The spring chamber of a small air gripper breathes through an M3 x 0.5 port, threaded 3.8 mm deep, and this plug holds the filter there. With each stroke 0.39 ml of air passes in about 0.25 s, and the soft porous filter, 1.8 mm in diameter and 1.5 long, must stay put yet be replaceable. Nothing may stand out of the port, because the gripper can be mounted close to its neighbours; the yearly number is 3,000.

A small threaded piece with a central hole is bar work: brass C360, threaded and drilled on the lathe, then slotted and nickel plated.

The plug is 3 mm long, so it can sit 0.1 mm below the face and still leave thread beneath it. It then has nothing to tighten against, so a little low-strength thread locker, kept off the filter, stops it from working loose and still lets it be unscrewed. The filter goes into a 1.5 mm seat from the inner end and is held by its own squeeze, 0.3 mm on the diameter.

A 0.8 mm hole continues outward. At 0.39 ml in 0.25 s the air moves at about 3 m/s, so it breathes freely. The hole also lets a pin push out a clogged filter once the plug is unscrewed.

The screwdriver slot is 1 mm wide and 0.6 deep. That leaves 0.9 mm of brass between slot and filter seat. A 0.35 mm chamfer starts the thread.

CAD program (FreeCAD, mm):

```python
"""Vent plug. Along z: the inner end, which takes the filter, at 0."""

import FreeCAD as App
import Part
from FreeCAD import Vector

M3 = 3
PLUG_L = 3
PLUG_EDGE = 0.35
PLUG_HOLE_D = 0.8
PLUG_SLOT_W, PLUG_SLOT_DEPTH = 1, 0.6
FILTER_SEAT_D = 1.5
FILTER_L = 1.5

plug = Part.makeCylinder(M3 / 2, PLUG_L)
inner_edge = [e for e in plug.Edges if e.BoundBox.ZMax < 0.01]
plug = plug.makeChamfer(PLUG_EDGE, inner_edge)

plug = plug.cut(Part.makeCylinder(PLUG_HOLE_D / 2, PLUG_L))
plug = plug.cut(Part.makeCylinder(FILTER_SEAT_D / 2, FILTER_L))

slot = Part.makeBox(
    2 * M3,
    PLUG_SLOT_W,
    2 * PLUG_SLOT_DEPTH,
    Vector(-M3, -PLUG_SLOT_W / 2, PLUG_L - PLUG_SLOT_DEPTH),
)
plug = plug.cut(slot)

result = plug
Part.show(result)
```
